- Front end of a stepper motor. It carries the front bearing and centres the stator. Datum: mounting face, x positive into the motor.
- Machine side: NEMA 17, four M3 screws on a 31 mm square reaching 4 mm in, and a 22 mm pilot bore.
- Stator: 42.3 mm square, front face at x = 10, with a seat 38.5 H7 and 1.2 mm deep. Coil ends reach forward to x = 7.7, out to 17 mm radius.
- Rotor air gap: 0.1 mm.
- Bearing 5 × 16 × 5 mm from x = 1, pushed forward by a spring.
- Four M3 tie screws come from behind on the same square, with their tips at x = 5.
- A controller on top is held by two M2.5 screws at x = 6, y ±11.5, 4 mm deep.
- Torque 0.35 N·m.
- 3,000 a year.

With a 0.1 mm air gap, what matters is that bearing seat and stator spigot run true to each other. The shield is die-cast in A380, and both are turned in one chucking. The spigot is 38.5 js7 and 1 mm long, so it doesn't bottom in the stator.

The front wall is 3 mm thick. Behind it a room of about 36 mm in diameter clears the coil ends. The bearing sits in a boss with 2.25 mm of wall and rests against a lip with a 10 mm bore, which takes the spring's push. The pilot stands 2 mm out and measures 21.96 mm, so it slides into its bore.

Mounting screws and tie screws share the same four holes, tapped M3 right through. One screw enters 4 mm from the front, the other 5 mm from behind, and 1 mm stays free between them. The two M2.5 holes on top stop short of the coil room. The outside tapers 1° from the stator to leave the die.

The model, in build123d:

```python
"""Front shield."""

import functools
import math
from build123d import *

STOCK = 0.4  # machining stock on the die castings
LEAD_IN, CAST_RADIUS = 0.3, 0.6
PITCH = {1.6: 0.35, 2: 0.4, 2.5: 0.45, 3: 0.5, 7: 1}
PLUS_X = (1, 0, 0)
MINUS_X = (-1, 0, 0)
DOWN = (0, 0, -1)
MOTOR_WIDTH = 42.3
SHIELD_CHAMFER = 4
PILOT_D, PILOT_LENGTH = 22, 2
MOTOR_HOLES = [(y, z) for y in (-15.5, 15.5) for z in (-15.5, 15.5)]
SHIELD_LENGTH = 10
SHIELD_DRAFT = 1
MOTOR_TOP = MOTOR_WIDTH / 2
SPIGOT_D, SPIGOT_LENGTH, COIL_ROOM = 38.5, 1, 36  # the spigot, js7 in the stator's H7 seat, centres the rotor's front end in the air gap
MOTOR_BEARING, BEARING_BOSS, BEARING_LIP = (5, 16, 5), 20.5, 10  # 625
FRONT_BEARING_X = 1
FRAME_SCREW_X, FRAME_SCREW_Y = (6, 46.5), 11.5


def tan(degrees):
    return math.tan(math.radians(degrees))


def across(x):
    """The plane square to the axis at x."""
    return Plane.YZ.offset(x)


def outline(points, plane=Plane.XY, radius=0):
    """A polygon, rounded all round by radius, or at each point that has a radius as its third number."""
    with BuildSketch(plane) as sketch:
        with BuildLine():
            Polyline(*(point[:2] for point in points), close=True)
        make_face()
        if radius:
            fillet(sketch.vertices(), radius)
        for u, v, corner in (point for point in points if point[2:]):
            fillet(sketch.vertices().sort_by_distance((u, v, 0))[0], corner)
    return sketch.sketch


def both_sides(half):
    return [*half, *((-y, z) for y, z in reversed(half))]


def chamfered_square(width, corner):
    a, b = width / 2, width / 2 - corner
    return both_sides([(b, -a), (a, -b), (a, b), (b, a)])


def turn(points, mode=Mode.ADD, at=(0, 0, 0), along=PLUS_X):
    """Revolves a half section, given as (distance along the axis, diameter) or (distance, diameter, corner radius)."""
    axis = Plane(at, z_dir=along)
    plane = Plane(at, x_dir=along, z_dir=axis.x_dir)
    revolve(outline([(x, d / 2, *corner) for x, d, *corner in points], plane), Axis(at, along), mode=mode)


def post(at, along, d, length, draft=0, mode=Mode.ADD, tip=0):
    """A boss, pin or cored hole that narrows by its draft and is rounded at its tip."""
    end = (length, d - 2 * length * tan(draft))
    turn([(0, 0), (0, d), (*end, tip) if tip else end, (length, 0)], mode, at, along)


def drill(at, along, d, depth):
    turn([(-1, 0), (-1, d), (depth, d), (depth + d / 2 / tan(59), 0)], Mode.SUBTRACT, at, along)


def tap(at, along, d, thread, depth=None):
    if depth:
        drill(at, along, d - PITCH[d], depth)
    turn([(-1, 0), (-1, d), (thread, d), (thread, 0)], Mode.SUBTRACT, at, along)


def motor_outline(x, corner=SHIELD_CHAMFER):
    return outline(chamfered_square(MOTOR_WIDTH, corner), across(x), 1.5)


@functools.cache
def front_shield_casting():
    back, boss = SHIELD_LENGTH + STOCK, FRONT_BEARING_X + MOTOR_BEARING[2] + 0.5
    with BuildPart() as shield:
        extrude(motor_outline(back), back + STOCK, dir=MINUS_X, taper=SHIELD_DRAFT)
        post((-STOCK, 0, 0), MINUS_X, PILOT_D + 1, PILOT_LENGTH - STOCK, 4)
        post((back, 0, 0), PLUS_X, SPIGOT_D + 0.9, SPIGOT_LENGTH - STOCK, 5)
        turn([(SHIELD_LENGTH + SPIGOT_LENGTH, 0), (SHIELD_LENGTH + SPIGOT_LENGTH, COIL_ROOM), (3, COIL_ROOM - 0.8, 1.2), (3, BEARING_BOSS + 0.4, 1.2),
              (boss, BEARING_BOSS), (boss, MOTOR_BEARING[1] - 0.6), (FRONT_BEARING_X + STOCK, MOTOR_BEARING[1] - 1.1, CAST_RADIUS), (FRONT_BEARING_X + STOCK, BEARING_LIP + 0.4),
              (-PILOT_LENGTH, BEARING_LIP), (-PILOT_LENGTH, 0)], Mode.SUBTRACT)
    return shield.part


boss, seat, pilot, spigot = FRONT_BEARING_X + MOTOR_BEARING[2] + 0.5, MOTOR_BEARING[1], PILOT_D - 0.04, SPIGOT_D
with BuildPart() as shield:
    add(front_shield_casting())
    turn([(-PILOT_LENGTH, pilot - 2 * LEAD_IN), (LEAD_IN - PILOT_LENGTH, pilot), (0, pilot), (0, 70), (-PILOT_LENGTH, 70)], Mode.SUBTRACT)
    end = SHIELD_LENGTH + SPIGOT_LENGTH
    turn([(end, spigot - 2 * LEAD_IN), (end - LEAD_IN, spigot), (SHIELD_LENGTH, spigot), (SHIELD_LENGTH, 70), (end, 70)], Mode.SUBTRACT)
    turn([(boss, 0), (boss, seat + 2 * LEAD_IN), (boss - LEAD_IN, seat), (FRONT_BEARING_X, seat), (FRONT_BEARING_X, 0)], Mode.SUBTRACT)
    for y, z in MOTOR_HOLES:
        tap((0, y, z), PLUS_X, 3, SHIELD_LENGTH)
    for y in (-FRAME_SCREW_Y, FRAME_SCREW_Y):
        tap((FRAME_SCREW_X[0], y, MOTOR_TOP), DOWN, 2.5, 4.8, 5.6)

result = shield.part
```
